A toy robot's left shoulder is a drum split front and rear; this front half helps it swing in the case, 13 degrees forward and 11.5 back, and holds the arm that the child poses. From the swing axis at the toy's mid-plane (x outward), the case offers a 12.25 mm bore from x = 32.75 to 35.4, and the lever that swings the drum has a hexagon socket 8.96 mm across flats from x = 21.3 to 30.7. The arm's 11 mm journal leaves at x = 56.7, 6 mm below, pointing outward and 18 degrees down; along it, inside the drum, sit the flange that keeps the arm in (2 to 4.1 mm in, reaching 14.5 mm from the axis), a click ring (5.5 to 6.8 mm in, and 1.1 mm further at each click) with 3.3 mm slots 11 mm from the arm's axis, which must not turn under 0.2 N m, and its 14.4 mm spring, which needs a seat 14.6 mm in for 9.5 N. Two lamp wires pass through both pivots, a curved trim plate is cemented on the front, the arm may be pulled with 30 N, and 100,000 are needed a year.

Splitting the drum through both axes lets each half form half of every bearing, so the ABS moulding needs no slides and simply closes round the arm's pivot.

The half journal is 12 mm across and lies between two collars, which take the sideways pull on the case. Inward it goes on as half of a hexagon, 9 mm across flats, for the lever. A 6.4 mm bore through both leaves room for the wires.

The outer face leans 18 degrees, square to the arm's axis, and has half of an 11.25 mm hole. Inside, a rib 3 mm wide enters the click ring's slot and stops it from turning. Another rib seats the spring and is propped off the inner wall. The rest is 1.6 mm wall under raised bands. The trim plate has a pocket with a curved floor, 21.8 mm from the swing axis. Two bosses take screws from the rear half.

CAD program (CadQuery, mm):

```python
"""Left armour front: the front half of the shoulder's drum.

x runs outward from the toy's mid-plane, y to its back and z up from the floor; the swing axis lies at y = 0, z = 160.
"""

import math
import cadquery as cq

WALL = 1.6
RIB = 1.3
DRAFT = 1
PILOT_D = 1.85
BOSS_D, SPIGOT_D = 4.3, 4
SPIGOT = 1.2  # a boss enters the other half by SPIGOT
SHOULDER_Z = 160
ARM_DIP = 18  # the arm is posed about an axis square to the armour's outer face
ARM_X, ARM_Z = 56.7, 154


def on_arm(part):
    """Sets a part on the arm's seat: its z points outward along the arm's axis."""
    return part.rotate((0, 0, 0), (0, 1, 0), 90 + ARM_DIP).translate((ARM_X, 0, ARM_Z))


def polar(centre, radius, angle):
    return centre[0] + radius * math.cos(math.radians(angle)), centre[1] + radius * math.sin(math.radians(angle))


ROCKER_X = 21.3
TRUNNION_D, TRUNNION_AF, TRUNNION_BORE, BEARING_X = 12, 9, 6.4, (32.75, 35.4)
ARMOUR_X = 35.9
ARMOUR_RINGS = [((34.5, 176.5), (34.5, 141)), ((37.2, 180.3), (37, 138.2)), ((42.5, 182), (40.6, 137)), ((49, 182), (44.4, 136.7)), ((55.3, 179.8), (48, 136.9)),
                ((60.2, 175.3), (50.7, 137.7)), ((63.5, 169), (53.3, 139.6))]  # circles, by their top and bottom
ARMOUR_BANDS = [[(36.4, 36.4, 20.5), (37.6, 37.4, 23), (41, 39.6, 23.7), (53, 46.8, 23.7), (56.6, 48.8, 22), (57.4, 49.6, 17.5)],
                [(41.7, 38.2, 22), (43.2, 38.9, 25.5), (44.4, 39.8, 25.9), (51, 45, 25.9), (52.2, 46, 25.5), (53.5, 47.2, 22)]]  # ellipses: x at top and bottom, half height
ARMOUR_SCREWS = [(45.5, 175.3), (42.5, 143.6)]
INSET = [(39.3, 169.5, 4.5), (39.3, 149.5, 2), (43.8, 145.3, 0.8), (48.6, 149.5, 3), (53.3, 164.5, 4), (50.5, 169.5, 3)]
INSET_R = 21.8
PIVOT_D = 11
PIVOT_FLANGE = (-2, -4.1)
DETENT_LIFT = 1.1
DETENT_BACK = -6.8
SPRING_SEAT = -14.6
KEY_W = 3
KEY_R = 11.2


def rect(u0, u1, v0, v1):
    return [(u0, v0), (u1, v0), (u1, v1), (u0, v1)]


def polygon(sides, flats, centre=(0, 0), turn=0):
    return [polar(centre, flats / 2 / math.cos(math.pi / sides), turn + 360 * k / sides) for k in range(sides)]


def outline(corners, y, inset=0):
    """A closed wire at y through corners (x, z) or (x, z, radius), moved inward by inset."""
    points = [cq.Vector(*c[:2]) for c in corners]
    hand = math.copysign(1, sum(a.cross(b).z for a, b in zip(points, points[1:] + points[:1])))
    ends = []
    for k, corner in enumerate(corners):
        come, go = (points[k] - points[k - 1]).normalized(), (points[(k + 1) % len(points)] - points[k]).normalized()
        turn = math.atan2(come.cross(go).z, come.dot(go))
        at = points[k] + cq.Vector(-come.y - go.y, come.x + go.x) * (hand * inset / (1 + math.cos(turn)))
        if len(corner) > 2:
            radius = max(corner[2] - inset * math.copysign(1, turn * hand), 0.2)
            reach = radius * math.tan(abs(turn) / 2)
            ends.append((at - come * reach, at + (go - come).normalized() * (radius / math.cos(turn / 2) - radius), at + go * reach))
        else:
            ends.append((at,))
    sketch = cq.Workplane("XZ", origin=(0, y, 0)).moveTo(ends[0][-1].x, ends[0][-1].y)
    for end in ends[1:] + ends[:1]:
        sketch = sketch.lineTo(end[0].x, end[0].y)
        if len(end) > 1:
            sketch = sketch.threePointArc((end[1].x, end[1].y), (end[2].x, end[2].y))
    return sketch.close()


def slab(corners, start, end, draft=DRAFT, inset=0):
    """An outline extruded along y from start to end, narrowing by the draft (widening if that is negative)."""
    near = outline(corners, start, inset)
    far = outline(corners, end, inset + abs(end - start) * math.tan(math.radians(draft)))
    return cq.Workplane(obj=cq.Solid.makeLoft([near.val(), far.val()], True))


def turned(axis, centre, profile):
    """A profile of corners (radius, height) revolved about the axis through centre."""
    base = cq.Plane.named({"x": "YZ", "y": "XZ", "z": "XY"}[axis])
    way = cq.Vector(*(float(axis == a) for a in "xyz"))
    out = base.xDir * 0.6 + base.yDir * 0.8
    plane = cq.Plane(base.toWorldCoords(centre), out, out.cross(way))
    return cq.Workplane(plane).polyline(profile).close().revolve(360, (0, 0), (0, 1))


def rod(axis, centre, diameter, start, end, draft=0.5):
    """A pin, boss or hole of that diameter at start, narrowing toward end by the draft (widening if that is negative)."""
    return turned(axis, centre, [(0, start), (diameter / 2, start), (diameter / 2 - abs(end - start) * math.tan(math.radians(draft)), end), (0, end)])


def front_side():
    """All that lies in front of the seam."""
    return cq.Workplane("XZ").rect(600, 600).extrude(300)


def boss(centre):
    """The boss that a screw bites in."""
    return rod("y", centre, BOSS_D, 2, -40, -0.5)


def spigot(centre):
    """The boss's end, which enters the other half and sets it."""
    return turned("y", centre, [(0, 0), (SPIGOT_D / 2, 0), (SPIGOT_D / 2, SPIGOT - 0.3), (SPIGOT_D / 2 - 0.3, SPIGOT), (0, SPIGOT)])


def pilot(centre, depth):
    return rod("y", centre, PILOT_D, SPIGOT + 1, -depth)


def ring(top, bottom, depth=None, inset=0):
    """A circle or ellipse square to the seam, by its top and bottom (x, z)."""
    a, b = cq.Vector(top[0], 0, top[1]), cq.Vector(bottom[0], 0, bottom[1])
    sketch = cq.Workplane(cq.Plane((a + b) * 0.5, a - b, cq.Vector(0, 1, 0).cross(a - b)))
    radius = (a - b).Length / 2 - inset
    return (sketch.ellipse(radius, depth) if depth else sketch.circle(radius)).val()


def armour_body(wall=0):
    """A drum between the torso's side and the arm's leaning seat."""
    drum = cq.Solid.makeLoft([ring(top, bottom, inset=wall * share) for (top, bottom), share in zip(ARMOUR_RINGS, (1.4, 1.2, 1, 1, 1.1, 1.3, 1.5))])
    seat = [(ARM_X + (z - ARM_Z) * math.tan(math.radians(ARM_DIP)), z) for z in (125, 195)]
    return cq.Workplane(obj=drum).intersect(slab([(ARMOUR_X, 125), *seat, (ARMOUR_X, 195)], 1 if wall else 0, -30, inset=wall))


def armour_band(rings, wall=0):
    """A raised band over top and bottom, which fades into the drum at front and back."""
    rings = rings[1::3] if wall else rings
    ends = [((top, SHOULDER_Z + r - wall), (bottom, SHOULDER_Z - r + 1 + wall), r - 4.5 - wall) for top, bottom, r in rings]
    loft = cq.Workplane(obj=cq.Solid.makeLoft([ring(*end) for end in ends], True))
    if not wall:
        return loft.intersect(front_side())
    sides = [((top, SHOULDER_Z + r + 2), (bottom, SHOULDER_Z - r - 1)) for top, bottom, r in rings]
    return loft.intersect(slab([*sides[0], *sides[1][::-1]], 1, -30, inset=0.6 * wall))


def armour_notches():
    """The bores of both pivots, through which the wires of the left arm pass."""
    return [rod("x", (0, SHOULDER_Z), TRUNNION_BORE, 15, 39, 0), on_arm(rod("z", (0, 0), PIVOT_D + 0.25, 2, -3, 0)), on_arm(rod("z", (0, 0), 7, -13, -17, 0))]


def about_shoulder(radius):
    return rod("x", (0, SHOULDER_Z), 2 * radius, 30, 70, 0)


def armour_ribs():
    key = rect(-KEY_W / 2, KEY_W / 2, PIVOT_FLANGE[1] - 0.45, DETENT_BACK - DETENT_LIFT - 0.4)
    back = SPRING_SEAT - RIB / 2
    back_x = ARM_X + back * math.cos(math.radians(ARM_DIP))
    back_z = ARM_Z - back * math.sin(math.radians(ARM_DIP))
    return [
        slab(INSET, -10, -30, -1, -1.2).cut(about_shoulder(INSET_R - 1.3)),
        *[boss(at) for at in ARMOUR_SCREWS],
        on_arm(slab(rect(-8, 8, SPRING_SEAT - 0.06, SPRING_SEAT - RIB), 1, -30, -0.5)),  # seat of the detent spring
        on_arm(slab(key, -KEY_R, -30, -0.5)),  # keys the detent
        slab(rect(ARMOUR_X + 0.5, back_x, back_z - RIB / 2, back_z + RIB / 2), -4.5, -30, -0.5),  # props that seat off the inner wall
    ]


def armour_trunnion():
    inner, outer, journal = BEARING_X[0] - 0.15, BEARING_X[1] + 0.15, TRUNNION_D / 2
    hexagon = (
        cq.Workplane("YZ", origin=(ROCKER_X + 0.2, 0, 0))
        .polyline(polygon(6, TRUNNION_AF, (0, SHOULDER_Z), 90))
        .close()
        .extrude(inner - 1 - (ROCKER_X + 0.2))
    )
    return (
        turned("x", (0, SHOULDER_Z), [(0, inner - 1.7), (4, inner - 1.7), (7.7, inner - 1.55), (7.7, inner - 0.06), (journal, inner), (journal, outer), (8, outer + 0.07), (8, 37), (0, 37)])
        .union(hexagon)
        .intersect(front_side())
    )


def make_left_armour_front():
    room = armour_body(WALL).union(armour_band(ARMOUR_BANDS[1], WALL))
    for rib in armour_ribs():
        room = room.cut(rib)

    half = armour_body()
    for rings in ARMOUR_BANDS:
        half = half.union(armour_band(rings))
    half = half.cut(room).union(armour_trunnion())
    for notch in armour_notches():
        half = half.cut(notch)

    for at in ARMOUR_SCREWS:
        half = half.union(spigot(at)).cut(pilot(at, 11))

    inset_prism = outline(INSET, -12).extrude(18)
    return half.cut(inset_prism.cut(about_shoulder(INSET_R)))


result = make_left_armour_front()
```
